- Cradles one end of a glass laser tube and rises or sinks to set its height.
- Datum: middle of the underside, x across the tube.
- Tubes: 50 to 80 mm in diameter, up to 4 kg on two such supports, so 20 N here.
- Stand below: 60 mm wide and 10 mm thick, with guide bores of 6.1 mm at x ±19.5 for 6 mm pins. At x 0 a wheel turns on an M4 screw, which must not turn itself.
- The screw's head is 7 mm wide and 4 mm high and must stay clear of the glass.
- A rubber strap hooks on M4 thumb screws at both ends, at z 14; they reach 5 mm in.
- Indoors; 600 a year.

A vee takes any diameter without loose inserts. Its flanks rise at 29 degrees, so a 50 mm tube touches 12 mm from the middle and an 80 mm tube 19 mm, both on the flat flanks.

The saddle is milled from 6061, 60 x 20 mm and 10 mm thick, to match the stand. The vee's floor is at z 9. The lift screw's head sits in a 7.5 mm counterbore at z 4.5 and ends 0.5 mm below that floor, so it can't touch the glass. Its thread is tapped into the saddle and tightened there, and so only the wheel turns.

The guide pins are pressed 8 mm into 5.98 mm bores, reamed 9 mm deep. The bores end at z 9, below the M4 stud holes at z 14, so the two never meet. The stud holes are 7.5 mm deep.

CAD program (CadQuery, mm):

```python
"""Saddle."""

import cadquery as cq

PRESS = 0.02
HOLDER_W = 60
HOLDER_T = 10
SADDLE_H = 20
GUIDE_X = 19.5
GUIDE_D = 6
GUIDE_IN = 8
STUD_Z = 14
LIFT_SEAT = 4.5
HEAD_ROOM = 7.5  # for an M4 cap screw

side = HOLDER_W / 2
half = [(side, 0), (side, SADDLE_H), (side - 4, SADDLE_H), (6, 9)]

part = (
    cq.Workplane("XZ")
    .polyline(half + [(-x, z) for x, z in half[::-1]])
    .close()
    .extrude(HOLDER_T / 2, both=True)
)
part = part.edges("|Y and <Z").fillet(2)
part = part.edges("|Y and >Z and (<X or >X)").fillet(1)
part = (
    part.edges("|Y")
    .edges(cq.selectors.BoxSelector((-7, -1, 8), (7, 1, 10)))
    .fillet(6)
)

part = (
    part.faces(">Z")
    .workplane(origin=(0, 0, SADDLE_H))
    .cboreHole(4, HEAD_ROOM, SADDLE_H - LIFT_SEAT)
)
part = (
    part.faces("<Z")
    .workplane(origin=(0, 0, 0))
    .pushPoints([(-GUIDE_X, 0), (GUIDE_X, 0)])
    .hole(GUIDE_D - PRESS, GUIDE_IN + 1)
)
for end, x in (("<X", -side), (">X", side)):
    part = part.faces(end).workplane(origin=(x, 0, STUD_Z)).hole(4, 7.5)

result = part
```
